A boom made of 101.6 mm square tube, with a 3 mm wall and 6 mm outer corner radii, hangs on two 25 mm cross pins 48.2 mm below its underside, one at the column and one at the lift cylinder. This part, used in pairs 63.5 mm apart inside, joins each pin to the tube and also takes the M8 bolt of the pin's keeper, 34 mm above the pin. At the column each one carries 5.5 kN vertically and, if the boom's tip catches while slewing, 20 kN fore and aft; the cylinder loads its pair with 8.5 kN. The yearly need is 1,200.

The boom's wall is only 3 mm thick, so where the load enters matters more than the lug's own strength. With 12.7 mm plate outside the 63.5 mm gap, the pair is 88.9 mm wide. That just fits the 89.6 mm flat of the tube and puts each lug close to a side wall, which carries the load without denting the underside.

The foot is 104 mm long to spread the load along the tube. It also keeps the catch load low: 20,000 × 48.2 / 22,900 is 42 MPa in the lug's foot. The tube's 3 mm side wall has to take over the same force, at 42 × 12.7 / 3 = 178 MPa before any local bending, against a yield of 355 MPa.

I laser-cut the lug from S355, the tube's own grade. A 30 mm eye leaves 17.5 mm round the pin. The keeper's hole is tapped on the centre line, where the bolt head and keeper still clear the boom.

The outline is symmetrical and the 25 mm bore has a lead-in at both ends. One part therefore serves both pins and both sides.

The part in build123d (millimetres):

```python
"""Boom lug."""

import math
from build123d import *

T12 = 12.7
PIN_D = 25
LEAD_IN = 0.5
KEEPER_REACH = 34
BOOM = 101.6
BOOM_AXIS = 99
BOOM_UNDER = BOOM_AXIS - BOOM / 2


def polar(r, angle):
    return r * math.cos(math.radians(angle)), r * math.sin(math.radians(angle))


def eye_outline(foot_a, foot_b, r, plane=Plane.XY):
    """A lug: a round end of radius r about the origin, with tangents to two foot points (counter-clockwise)."""
    touch = [polar(r, math.degrees(math.atan2(p[1], p[0]) + s * math.acos(r / math.hypot(*p)))) for p, s in ((foot_b, 1), (foot_a, -1))]
    with BuildSketch(plane) as sketch:
        with BuildLine():
            edge = Polyline(touch[1], foot_a, foot_b, touch[0])
            TangentArc(touch[0], touch[1], tangent=edge % 1)
        make_face()
    return sketch.sketch


def holes(places, d, depth, blind=False):
    """Drills into the work from each place; a blind hole ends in the drill's point."""
    profile = [(0, 0, 1.5), (d / 2, 0, 1.5), (d / 2, 0, -depth), (0, 0, -depth - 0.3 * d * blind)]
    drill = Solid.revolve(Face(Wire.make_polygon(profile)), 360, Axis.Z)
    add([place * drill for place in places], mode=Mode.SUBTRACT)


def seats(places, d, depth, both=False):
    """Reamed or bored holes with a lead-in at the mouth, or at both ends."""
    r, far = d / 2, [(d / 2, 0, LEAD_IN - depth), (d / 2 + LEAD_IN, 0, -depth)] if both else [(d / 2, 0, -depth)]
    profile = [(0, 0, 1), (r + LEAD_IN + 1, 0, 1), (r, 0, -LEAD_IN), *far, (0, 0, -depth)]
    reamer = Solid.revolve(Face(Wire.make_polygon(profile)), 360, Axis.Z)
    add([place * reamer for place in places], mode=Mode.SUBTRACT)


with BuildPart() as p:
    extrude(eye_outline((52, BOOM_UNDER), (-52, BOOM_UNDER), 30), T12, dir=(0, 0, 1))
    seats([Pos(0, 0, T12)], PIN_D, T12, both=True)
    holes([Pos(0, KEEPER_REACH, T12)], 8, T12)

result = p.part
```
